Design the foot that carries one round work table of a paint robot above its beam. Heights count from the beam's top face, and everything is centred on one upright axis.

- Table: steel, 340 mm across, 5 mm thick, with a 30 mm centre bore and three 6.6 mm holes on a 50 mm circle. Its underside lies at 95 mm.
- Beam: 120 mm wide, with a 5 mm wall. It has four M6 threads on a 92 mm circle, at 45° to its length, and a 50 mm window on the axis.
- An earth lead comes up through the window and needs an M4 thread on the axis. Table and lead must be joined electrically, though table and hub are painted.
- Load: table and posts of 4.5 kg, 10 kg of work, and a person leaning on the rim with 300 N.
- The foot stays within the beam's width.
- Solvent paint. 1,200 a year.

Aluminium conducts the earth current and keeps the hub near 1.2 kg; it is turned from bar, and the holes follow.

The foot is 110 mm across and 12 mm thick, inside the beam's 120 mm. The neck is 70 mm. With the 2 mm chamfer at its root, it leaves 4 mm beside the 10 mm heads of the foot screws, and 7 mm of metal outside the table's M6 threads. Strength doesn't set it: 300 N at 170 mm is 51 N m, which gives under 2 MPa in the neck.

A 29.4 mm stub on top centres the table in its 30 mm bore and ends flush with the table's surface, so it doesn't stand up to catch paint. The three M6 threads are 14 mm deep, more than twice their diameter, as suits aluminium. The M4 earth thread is blind, from below, where the window keeps the lug out of the spray. The lug's seat, and the faces where hub and table meet, are masked and stay bare, as paint there would cut the table off from earth.

CAD program (CadQuery, mm):

```python
"""Table hub."""

import cadquery as cq

LEAD = 0.5
AXIS = [(0, 0)]
TABLE_T = 5
TABLE_Z = 95
TABLE_FOOT = (110, 12)
TABLE_NECK = 70
TABLE_BORE = 30

foot_r = TABLE_FOOT[0] / 2
neck_r = TABLE_NECK / 2
spigot_r = TABLE_BORE / 2 - 0.3

# Half section (r, z), with its chamfers
TABLE_HUB = [
    (0, 0),
    (foot_r - LEAD, 0),
    (foot_r, LEAD),
    (foot_r, TABLE_FOOT[1] - 1),
    (foot_r - 1, TABLE_FOOT[1]),
    (neck_r + 2, TABLE_FOOT[1]),
    (neck_r, TABLE_FOOT[1] + 2),
    (neck_r, TABLE_Z - 1),
    (neck_r - 1, TABLE_Z),
    (spigot_r, TABLE_Z),
    (spigot_r, TABLE_Z + TABLE_T - 1),
    (spigot_r - 1, TABLE_Z + TABLE_T),
    (0, TABLE_Z + TABLE_T),
]

hub = cq.Workplane("XZ").polyline(TABLE_HUB).close().revolve(360, (0, 0), (0, 1))

# M6 clearance holes in the foot and M6 taps in the top.
# The core hole of a blind thread runs on past it.
hub = (
    hub.faces(">Z").workplane(offset=-TABLE_T, origin=(0, 0, 0))
    .polarArray(92 / 2, 45, 360, 4).hole(6.6)
    .polarArray(50 / 2, 0, 360, 3).hole(6, 14)
    .polarArray(50 / 2, 0, 360, 3).hole(5, 14 + 2)
)

# M4 earth tap in the underside
hub = (
    hub.faces("<Z").workplane(origin=(0, 0, 0))
    .pushPoints(AXIS).hole(4, 9.5)
    .pushPoints(AXIS).hole(3.3, 9.5 + 1.4)
)

result = hub
```
